This part takes the rotation of a lead screw into a mechanical position counter. Positions count from the back face of the counter's case towards the hand knob.

- Screw: plain, 9.95 mm, passing right through. The part turns with it, but can be freed from outside the closed case to zero the counter.
- Case back: a bearing hole, 14 mm across and 3 mm long.
- Case front: from 25.5 to 27 mm, with a 20 mm hole. The front is fitted later, over this part.
- The case is loose along the screw. This part must stop it from sliding towards the knob, which begins at 36.5 mm.
- Driven gear: 8 teeth, normal module 0.5, 45° right-hand helix. Its axis is square to the screw, 11.31 mm from the screw's axis and at 8.38 mm. It makes three turns per screw turn.
- Number wheels: 15 mm across, axis parallel to the driven gear's, 19.3 mm from the screw's axis and at 16.3 mm.
- Dusty, unlubricated; only the counter's drag to drive.
- 2,000 a year.

Three turns of an 8-tooth gear call for 24 teeth here, also at 45° right hand. The pitch diameter is 0.5 × 24 / cos 45° = 17 mm, which suits the 11.31 mm centre distance.

Gear, bearing and hub are one piece of free-cutting steel, turned, hobbed and blackened. Steel also gives the M4 set screw a sound thread.

A 13.8 mm neck runs in the case's 14 mm hole. Beside it a 15.5 mm step, too large for that hole, stops the case from sliding to the knob. The step is just below the gear's 15.7 mm root, so the hob can run out over it. On the other side, 13 mm of bare neck gives the hob room and passes well below the number wheels.

A 22 mm shoulder lies behind the case's 20 mm front hole and covers the gap around the 19.8 mm hub against dust. The hub ends at 34 mm, short of the knob. Its set screw, at 30.5 mm, is outside the case, so the counter can be zeroed with the case closed.

CAD program (FreeCAD, mm):

```python
"""Hollow shaft."""

from math import acos, atan2, cos, pi, radians, sin, sqrt, tan

import FreeCAD as App
import Part
from FreeCAD import Vector

SET_D = 4
EDGE = 0.5
PLAY = 0.2
GAP = 0.1
SCREW_D = 10
BACK_L, CASE_L, WALL = 3, 27, 1.5
HUB_D = 20
HUB_END = 34
HUB_SET_X = 30.5
NECK_D, STEP_D, SHOULDER_D, SHOULDER_L = 14, 15.5, 22, 1.5
STEP_X, SHOULDER_X = BACK_L + PLAY, CASE_L - WALL - PLAY - GAP
MODULE, PRESSURE, BACKLASH = 0.5, 20, 0.06  # backlash off each tooth
DRIVE_TEETH, CROSS_TEETH, HELIX, HELICAL_W = 24, 8, 45, 4  # crossed helical pair
LAY_TEETH = 18
TENTHS_TEETH = 27
WHEEL_X = -16.3
WHEEL_Z = 19.3
LAY_Z = MODULE * (DRIVE_TEETH + CROSS_TEETH) / cos(radians(HELIX)) / 2
LAY_X = WHEEL_X + sqrt((MODULE * (LAY_TEETH + TENTHS_TEETH) / 2) ** 2 - (WHEEL_Z - LAY_Z) ** 2)


def pitch_radius(teeth, helix):
    return MODULE * teeth / cos(radians(helix)) / 2


def polar(r, angle):
    return Vector(r * cos(angle), r * sin(angle), 0)


def gear(teeth, width, helix):
    """Involute gear on z = 0, right-handed, with a tooth on +x at mid-width."""
    pitch = pitch_radius(teeth, helix)
    base = pitch / sqrt(1 + (tan(radians(PRESSURE)) / cos(radians(helix))) ** 2)
    root, tip = pitch - 1.25 * MODULE, pitch + MODULE
    twist = width * tan(radians(helix)) / pitch

    def involute(r):
        angle = acos(min(1, base / r))
        return tan(angle) - angle

    def flank(r):
        return (pi / 2 - BACKLASH / MODULE) / teeth + involute(pitch) - involute(r)

    foot = max(base, root - GAP)
    middle = (foot + tip) / 2

    # Each flank is an arc, which starts where it meets the root circle
    arc = Part.Circle(*[polar(r, flank(r)) for r in (foot, middle, tip)])
    centre = arc.Center
    start = atan2(centre.y, centre.x) + acos(
        (root ** 2 + centre.Length ** 2 - arc.Radius ** 2) / (2 * root * centre.Length))

    step = 2 * pi / teeth
    edges = []
    for k in range(teeth):
        a = k * step - twist / 2
        for points in (
            ((root, a - start), (middle, a - flank(middle)), (tip, a - flank(tip))),
            ((tip, a - flank(tip)), (tip, a), (tip, a + flank(tip))),
            ((tip, a + flank(tip)), (middle, a + flank(middle)), (root, a + start)),
            ((root, a + start), (root, a + step / 2), (root, a + step - start)),
        ):
            edges.append(Part.Arc(*[polar(r, angle) for r, angle in points]).toShape())

    # Sweep straight up, turned by a helix
    spine = Part.Wire([Part.makeLine(Vector(0, 0, 0), Vector(0, 0, width))])
    sweep = Part.BRepOffsetAPI.MakePipeShell(spine)
    sweep.setAuxiliarySpine(Part.makeHelix(2 * pi * width / twist, width, pitch), True, 0)
    sweep.add(Part.Wire(edges))
    sweep.build()
    sweep.makeSolid()
    return sweep.shape()


neck_r, step_r = (NECK_D - PLAY) / 2, STEP_D / 2
shoulder_r, hub_r = SHOULDER_D / 2, (HUB_D - PLAY) / 2
profile = [
    (0, PLAY),
    (neck_r, PLAY),
    (neck_r, STEP_X),
    (step_r, STEP_X),
    (step_r, -LAY_X),
    (neck_r, -LAY_X),
    (neck_r, SHOULDER_X - SHOULDER_L),
    (shoulder_r, SHOULDER_X - SHOULDER_L),
    (shoulder_r, SHOULDER_X),
    (hub_r, SHOULDER_X),
    (hub_r, HUB_END - EDGE),
    (hub_r - EDGE, HUB_END),
    (0, HUB_END),
    (0, PLAY),
]
outline = Part.makePolygon([Vector(r, 0, z) for r, z in profile])
shaft = Part.Face(outline).revolve(Vector(0, 0, 0), Vector(0, 0, 1), 360)

drive = gear(DRIVE_TEETH, HELICAL_W, HELIX)
shaft = shaft.fuse(drive.translated(Vector(0, 0, -LAY_X - HELICAL_W / 2)))
shaft = shaft.cut(Part.makeCylinder(SCREW_D / 2, HUB_END + 1))
shaft = shaft.cut(Part.makeCylinder(SET_D / 2, HUB_D, Vector(0, 0, HUB_SET_X), Vector(1, 0, 0)))

result = shaft
Part.show(result)
```
